Short posts join the folded uprights of a battery cabinet to its welded base, one at each corner, 4,000 a year. Zero is the upright's outer corner, at the top of the base plate on which the post stands. The upright is 2 mm sheet with a 3 mm inside bend radius and wraps two sides of the post; 6.4 mm rivets go through both of its faces, 19.5 mm from the corner and 27 mm up. Two base rails, 60 mm high, butt against the other two sides at 42 mm. A foot's threaded seat, 28 mm across and 20 mm high, stands inside on an axis at 21 x 21 mm, with an M18 stem that rises to 42 mm. If the cabinet is shoved, the floor pushes this corner sideways with 1.4 kN, up to 125 mm below the plate's top.

The post has to be hollow for the foot's seat and stem, and flat on four sides for upright and rails. Square tube gives both, so the part is a sawn length with two drilled holes. S235 can be welded to plate and rails, and is zinc plated with them.

- **40 x 40 mm** fills the space from the upright's inner face at 2 mm to the rail ends at 42 mm.
- **3 mm wall** leaves 34 mm inside, so the 28 mm seat has at least 2 mm all round. If the post alone took the shove, the section through the rivet holes would see 1.41 kN x 152 mm / 4,200 mm³ = 51 MPa.
- **60 mm long**, it backs the full height of the rails, and the stem ends 18 mm below its top.
- **5 mm outer corners** clear the upright's 3 mm bend, so both faces lie flat for riveting.

The holes are 6.7 mm, on two adjacent sides.

The part in build123d (millimetres):

```python
"""Corner post. The origin is the middle of its lower end, 22 mm in from the upright's outer corner along both x and y."""

from build123d import *

X = Vector(1, 0, 0)
Y = Vector(0, 1, 0)
UP = (Align.CENTER, Align.CENTER, Align.MIN)
RIVET_INSET = 19.5
RIVET_Z = 127
RIVET_HOLE = 6.7
BASE_Z = 100
BASE_H = 60
POST, POST_WALL, POST_R = 40, 3, 5
UPRIGHT_T = 2
POST_RIVET = RIVET_INSET - UPRIGHT_T - POST / 2
POST_HOLES = [((POST_RIVET, -POST / 2, RIVET_Z - BASE_Z), Y), ((-POST / 2, POST_RIVET, RIVET_Z - BASE_Z), X)]


def facing(points, way):
    """A place at each point, with its z along way."""
    return [Plane(point, z_dir=way).location for point in points]


def holes(mouths, way, d, depth):
    """Holes in the part that is being built."""
    with Locations(*facing(mouths, way)):
        Cylinder(d / 2, depth, align=UP, mode=Mode.SUBTRACT)


with BuildPart() as post:
    with BuildSketch():
        RectangleRounded(POST, POST, POST_R)
        RectangleRounded(POST - 2 * POST_WALL, POST - 2 * POST_WALL, POST_R - POST_WALL, mode=Mode.SUBTRACT)
    extrude(amount=BASE_H)
    for mouth, way in POST_HOLES:
        holes([mouth], way, RIVET_HOLE, POST_WALL)

result = post.part
```
